Friction ring for a motor's holding brake; two per motor, so 40,000 a year.

One ring is bonded to each side of a steel disc, 78 in outside diameter and 1.5 thick, with a toothed hole that reaches 42.4 across. Springs press the lined disc between two flat ground steel faces with 560 N. The faces cover everything from 48 to 98 in diameter, but three spacers leave only a circle of 80 free. The pair must hold 10 N m with a good reserve for faces that are polished or slightly greasy. It holds a standing shaft and only rarely stops a moving one.

The lined disc may be 5 mm thick at most. Its thickness feeds straight into a magnetic gap of only 0.25 mm.

Torque grows with radius, so the friction belongs at the disc's edge. The ring runs from 60 to 78 mm, flush with the disc, at a mean radius of 34.7 mm. With a friction of 0.35, two faces hold 2 × 0.35 × 560 × 0.0347 = 13.6 N m. The required 10 N m is still there at 0.26. Material further in would lower the mean radius.

The pressure is 560 N / 1,951 mm² = 0.29 MPa, light duty for a resin-bonded lining that seldom slips.

The ring is pressed from friction powder in a shut mould and then faced to 1.5 mm. Moulding alone would leave the thickness too loose for a 0.25 mm gap. Two rings and the disc make 4.5 mm. The plain ring has no grooves or holes, so either face can be bonded.

The model, in CadQuery:

```python
"""Brake lining."""

import cadquery as cq

LINING_T = 1.5
LINING_ID = 60
LINING_OD = 78

result = (
    cq.Workplane("XY")
    .circle(LINING_OD / 2)
    .circle(LINING_ID / 2)
    .extrude(LINING_T)
)
```
